Hollow sheet-metal corner columns on an inspection cabinet leave a shaft through which a hand or a dropped part could pass the floor or the deck, and each column needs closing at both levels. From the column's outer corner, its inside faces lie 1.5 mm in from the bay side and 1.5 mm in from the front; the front runs 39 mm sideways and then slants back at 45 degrees. Bends have inside radii of 2 and 12.5 mm, the floor's or deck's edge begins 87 mm behind the front, and no gap may exceed 10 mm. The columns come in left and right hands, eight closures go into a cabinet, and 320 are needed a year.

A flat plate across the column closes the shaft, with nothing to fold. It is laser-cut from 1.5 mm DC01, the same sheet as the column, so the two weld without burning through, and they are powder-coated together.

Three edges lie against the column's inside faces and locate the plate for welding. The fourth stops 83 mm behind the front, 4 mm short of the floor or deck. The column can then be moved into place without fouling, and the gap stays well under 10 mm.

Where the column bends, the plate's corners are rounded to 4 and 28 mm, about twice the bends' own radii. A corner that followed the bend exactly would ride up on it if the bend came out soft, and hold the edges off. The gaps this leaves are under 2 mm.

The plate has no flange and no upper side. Turned over, it fits the other hand, so one blank serves all eight places.

The model, in CadQuery:

```python
"""Cheek plate."""

import math
import cadquery as cq

SHEET, BEND = 1.5, 2  # thickness, inside radius
CHEEK_FLAT = 40
CHEEK_EASE = 14
REVEAL = 83


def make_cheek_plate():
    ease = CHEEK_FLAT - SHEET * math.tan(math.pi / 8)
    return (
        cq.Workplane("XY")
        .polyline([(-SHEET, REVEAL), (SHEET - ease - REVEAL, REVEAL), (-ease, SHEET), (-SHEET, SHEET)])
        .close()
        .extrude(SHEET / 2, both=True)
        .edges("|Z")
        .edges(cq.selectors.NearestToPointSelector((-ease, SHEET, 0)))
        .fillet(2 * CHEEK_EASE)
        .edges("|Z")
        .edges(cq.selectors.NearestToPointSelector((-SHEET, SHEET, 0)))
        .fillet(2 * BEND)
    )


result = make_cheek_plate()
```
